- Guides the moving stem of a vacuum interrupter and stops it turning, since twist would ruin the bellows.
- Datum: the end cap's outer face, z = 0; outward is positive.
- Stem: 29.9 mm shank with three keyways at 120°, 8 mm wide, flat floors 13.4 mm from the axis. Its 28 mm outer end must pass through. When closed, the shank ends at z = 9.
- The contact face lies at z = -82.5 and may stray 0.3 mm sideways.
- A 32 mm shoulder on the stem must meet this part at z = -30, as a handling stop. A wear mark is read against its top at z = 12.
- Cap neck: bore 32.9 mm down to z = -5; below it the bellows' bore is 35 mm.
- A steel ring on the cap, 2 mm thick with a 36 mm bore, has six evenly spaced notches 2.5 mm wide, out to a radius of 23 mm. Each keyway of the stem lies midway between two notches.
- A steel cover with a 39 mm hole presses down at z = 5.2.
- Damp air, up to 115 °C, 10,000 strokes. Fitted after brazing.
- 20,000 a year.

Glass-filled PBT keeps its size in damp air, where nylon would swell and grip the stem, and it stands 115 °C. At this volume it is moulded.

The bore is 30 mm and runs the full 42 mm, so the closed shank is held over about 38 mm. With 0.1 mm of play the contact strays about 0.2 mm. Draft of 0.6° along that bore would open it by nearly 0.9 mm, so it is broached parallel after moulding, keys included. The keys are 7.9 mm wide, and their tips lie on 28.2 mm to let the stem's end through.

Outside, the 32.8 mm sleeve tapers downward and clears the neck. A 46 mm flange sits under the cover. Solid, it would be 5.2 mm thick and sink, so it is 2 mm on six ribs. The ribs, 2.6 mm wide at the root, also wedge in the ring's notches and stop rotation. The visible neck is 35.5 mm with a 1.5 mm edge radius.

The model, in CadQuery:

```python
"""Guide bush."""

from math import radians, tan
import cadquery as cq

SHEET_PLAY = 0.3  # off the radius of the step that lies in the cover's hole
GUIDE_PLAY = 0.1  # off the sliding shank and off the keys
EDGE = 0.5
RETAINER_H = 6
RETAINER_T = 0.8
RETAINER_HOLE = 39
GUIDE_D = 30
KEYS = 3
KEYWAY_W = 8
NECK_D, NECK_PROUD, NECK_R = 35.5, 6, 1.5
BUSH_D, BUSH_T, RIBS, RIB_W = 46, 2, 6, 2.6
RIB_H = RETAINER_H - RETAINER_T - BUSH_T
SLEEVE_D, SLEEVE_L, KEY_TIP_D, DRAFT = 32.8, 30, 28.2, 0.6
BUSH_H = RETAINER_H + NECK_PROUD


def bush_bore():
    """The parallel guide bore, with the keys that run in the stem's keyways."""
    keys = (
        cq.Workplane("XY")
        .polarArray(GUIDE_D / 2, -90, 360, KEYS)
        .rect(KEYWAY_W, KEYWAY_W - GUIDE_PLAY)
        .extrude(SLEEVE_L, both=True)
    )
    tips = cq.Workplane("XY").circle(KEY_TIP_D / 2).extrude(SLEEVE_L, both=True)
    return cq.Workplane("XY").circle(GUIDE_D / 2).extrude(SLEEVE_L, both=True).cut(keys).union(tips)


def root(z, r):
    """The edges at height z that lie within radius r."""
    return cq.selectors.BoxSelector(
        (-r, -r, z - EDGE / 2), (r, r, z + EDGE / 2), boundingbox=True
    )


slope = tan(radians(2 * DRAFT))
step_r = RETAINER_HOLE / 2 - SHEET_PLAY
step_h = BUSH_T + EDGE
step_z = RIB_H + step_h

body = (
    cq.Workplane("XZ")
    .polyline([
        (0, -SLEEVE_L),
        (SLEEVE_D / 2 - (RIB_H + SLEEVE_L) * tan(radians(DRAFT)), -SLEEVE_L),
        (SLEEVE_D / 2, RIB_H),
        (BUSH_D / 2, RIB_H),
        (BUSH_D / 2 - BUSH_T * slope, RIB_H + BUSH_T),
        (step_r - BUSH_T * slope, RIB_H + BUSH_T),
        (step_r - step_h * slope, step_z),
        (NECK_D / 2 - step_h * slope, step_z),
        (NECK_D / 2 - (BUSH_H - RIB_H) * slope, BUSH_H),
        (0, BUSH_H),
    ])
    .close()
    .revolve(360, (0, 0, 0), (0, 1, 0))
)

# the ribs stand on the cap at z = 0
ribs = (
    cq.Workplane("XY", origin=(0, 0, RIB_H))
    .polarArray(BUSH_D / 2 - 2 * EDGE - BUSH_D / 8, 0, 360, RIBS)
    .rect(BUSH_D / 4, RIB_W)
    .extrude(-RIB_H, taper=DRAFT)
)

result = (
    body.union(ribs)
    .edges(root(RIB_H, BUSH_D / 2 - EDGE) + root(step_z, NECK_D / 2 + EDGE))
    .fillet(EDGE)
    .faces(">Z")
    .edges()
    .fillet(NECK_R)
    .cut(bush_bore())
)
```
